We need a carrier for the electrics inside a benchtop instrument, 500 a year. Datum: x forward from the rear edge, y right from the middle, h up from the aluminium deck, which is anodised but takes M4 screws in bare threads.

It holds two things, both facing the rear:
- Power supply, 129 high, 97 wide, 30 deep, 0.34 kg. Four M3 threads, 105 high by 77 wide, centred at y -24, h 74.
- Circuit board, 120 wide, 100 high. M3 holes 110 x 90, centred at y 110, h 118.

Keep clear of:
- the rear panel at x 3.2, with room for wires ahead of it
- a motor left of y -79
- a support at y 30 to 40: x 22 to 75 up to h 28, from x 48 forward above that, up to h 140
- a motor at x 48 to 84, y 40 to 74, h 62 to 98
- a motor at x 34 to 74, y 119 to 161, up to h 55
- the roof at h 198
- the cover's screw bosses, which pass from front to rear as it slides on: one at the middle, down to h 187, and one at the right, in to y 175 at h 76 to 86
- an upright plate at x 65 to 75, left of y -69
- the low motor's bracket, whose foot lies on the deck at x 40 to 76, y 103 to 177
- the rear panel's angle, which lies on the deck up to x 21

It must be earthed through the deck.

The loads are light and the obstacles many, so one upright sheet with cut-outs does the job. It is 1.5 mm DC01, laser-cut, folded and zinc-plated, which needs no tool and conducts to the deck through its screws.

The wall stands at x 44 to 45.5, just behind the support's upper part. With the supply on it, 10.8 mm remain to the rear panel for wires.

A slot from y 26 to 46, 34 high, passes the support's foot. Right of y 98 the wall starts at h 62, which clears the low motor by about 7 mm.

The left foot points forward, since the supply covers the deck behind it. The right foot points to the rear, because the upper motor would block a screwdriver in front. Each has two 4.5 mm holes. The opposed feet also steady the wall.

A 10.5 mm flange stiffens the top edge. The supply gets 3.4 mm clearance holes, and the board 4.2 mm holes for clinched standoffs.

The model, in build123d:

```python
"""Chassis. It carries the supply and the main board on its rear face."""

from build123d import *

UP = (0, 0, 1)
DOWN = (0, 0, -1)
FRONT = (1, 0, 0)
REAR = (-1, 0, 0)
RIGHT = (0, 1, 0)
SIDES = (-1, 1)
CLEAR = {3: 3.4, 4: 4.5, 5: 5.5}
CLINCH_HOLE = {3: 4.2, 4: 5.4}
SHEET, BEND_R = 1.2, 1.2  # defaults of fold; this part sets its own
CHASSIS_X, CHASSIS_T, CHASSIS_Y, CHASSIS_H, CHASSIS_LEG = 44, 1.5, (-74, 172), 184, 20
CHASSIS_GAP, CHASSIS_CUT = (26, 46, 34), (98, 62)  # room for the column support and the stage motor
CHASSIS_BOLTS = [(58, -58), (58, -10), (32, 55), (32, 89)]
SUPPLY_AT = (-24, 74)
SUPPLY_SCREWS = (105, 77)
MAIN_AT = (110, 118)
MAIN_HOLES = [(s * 55, t * 45) for s in SIDES for t in SIDES]


def folded(a, b, t, r):
    """The section of a square fold: its outer corner at the origin, its legs a along x and b along y."""
    with BuildSketch() as section:
        Polygon((0, 0), (a, 0), (a, t), (t, t), (t, b), (0, b), align=None)
        fillet(section.vertices().sort_by_distance((t, t, 0))[0], r)
        fillet(section.vertices().sort_by_distance((0, 0, 0))[0], r + t)
    return section.sketch


def fold(corner, leg_a, a, leg_b, b, along, length, t=SHEET, r=BEND_R):
    """Adds a fold whose outer corner runs from corner along a way; its legs point along leg_a and leg_b."""
    extrude(Plane(corner, x_dir=leg_a, z_dir=Vector(leg_a).cross(Vector(leg_b))) * folded(a, b, t, r), amount=length, dir=along)


SUPPLY_HOLES = [(SUPPLY_AT[0] + s * SUPPLY_SCREWS[1] / 2, SUPPLY_AT[1] + t * SUPPLY_SCREWS[0] / 2) for s in SIDES for t in SIDES]
MAIN_POSTS = [(MAIN_AT[0] - u, MAIN_AT[1] + v) for u, v in MAIN_HOLES]

t, (y0, y1), (gap0, gap1, gap_h), (cut_y, cut_h) = CHASSIS_T, CHASSIS_Y, CHASSIS_GAP, CHASSIS_CUT
with BuildPart() as chassis:
    with BuildSketch(Plane.YZ.offset(CHASSIS_X)) as wall:
        Polygon((y0, 3 * t), (gap0, 3 * t), (gap0, gap_h), (gap1, gap_h), (gap1, 3 * t), (cut_y, 3 * t), (cut_y, cut_h), (y1, cut_h),
                (y1, CHASSIS_H - 3 * t), (y0, CHASSIS_H - 3 * t), align=None)
        fillet([v for v in wall.vertices() if 3 * t < v.Y <= cut_h], 3)
        with Locations(*SUPPLY_HOLES):
            Circle(CLEAR[3] / 2, mode=Mode.SUBTRACT)
        with Locations(*MAIN_POSTS):
            Circle(CLINCH_HOLE[3] / 2, mode=Mode.SUBTRACT)
    extrude(amount=t, dir=FRONT)
    fold((CHASSIS_X, y0, 0), FRONT, CHASSIS_LEG, UP, 3 * t, RIGHT, gap0 - y0, t, t)
    fold((CHASSIS_X + t, gap1, 0), REAR, CHASSIS_LEG, UP, 3 * t, RIGHT, cut_y - gap1, t, t)
    fold((CHASSIS_X, y0, CHASSIS_H), FRONT, 7 * t, DOWN, 3 * t, RIGHT, y1 - y0, t, t)  # stiffens the top edge
    with Locations(*CHASSIS_BOLTS):
        Hole(CLEAR[4] / 2, 2 * t)

result = chassis.part
```
